Each armrest of a barber chair has a narrow pad on top, for the forearm and for the hand when the client gets up. This part is its soft layer.

- It is glued to a plywood board 34 mm wide and 314 mm long, with 15 mm corner radii. The board's top stands 2 mm above the armrest.
- A 1 mm cover goes over it, is pulled down round the board's edges and stapled underneath.
- Load: up to 600 N from a hand, anywhere along the pad.
- The pad should feel firm and must not roll sideways under the hand.
- Two per chair, so 2,400 a year.

On a pad only 34 mm wide, thick foam would tip sideways under a hand. I keep it thin: 9 mm in the middle, falling to about 6 mm at the ends and very slightly towards the sides. Under a full 600 N it will squash almost flat, and the board takes the load. That is acceptable for the moment of getting up.

The outline is the board's own, so the cover runs straight down from foam to plywood without a step. The upper edge is rounded to 4.5 mm, which is comfortable for the wrist and keeps the cover from creasing or wearing through on a sharp corner.

It is moulded, which gives the low crown and the round edge in one go. At 2,400 a year a small mould is worth having. The underside is flat for the glue.

The part in FreeCAD (millimetres):

```python
"""Arm pad foam."""

import FreeCAD as App
import Part
from FreeCAD import Vector

COVER = 1
# half the plan (x, y, corner radius); (y, height) along the middle; its fall to the sides; radius of the upper edge; board
PAD = dict(plan=(18, 158, 16), crown=[(-170, 19), (0, 22), (170, 19)], fall=1, roll=5.5, board=12)


def crown_section(y, height):
    half = PAD["plan"][0] + 10
    top = height - COVER
    edge = top - PAD["fall"]
    sides = Part.makePolygon([
        Vector(-half, y, edge),
        Vector(-half, y, -5),
        Vector(half, y, -5),
        Vector(half, y, edge),
    ])
    arch = Part.BSplineCurve()
    arch.interpolate([Vector(half, y, edge), Vector(0, y, top), Vector(-half, y, edge)])
    return Part.Wire(sides.Edges + [arch.toShape()])


crown = Part.makeLoft([crown_section(y, height) for y, height in PAD["crown"]], True, False, False, 8)

x, y, radius = PAD["plan"]

pad = Part.makeBox(2 * (x - COVER), 2 * (y - COVER), 30, Vector(COVER - x, COVER - y, PAD["board"]))
corners = [e for e in pad.Edges if abs(e.Vertexes[0].Z - e.Vertexes[1].Z) > 1]
pad = pad.makeFillet(radius - COVER, corners)
pad = pad.common(crown)

upper = max(pad.Faces, key=lambda f: f.CenterOfMass.z)
result = pad.makeFillet(PAD["roll"] - COVER, upper.Edges)
Part.show(result)
```
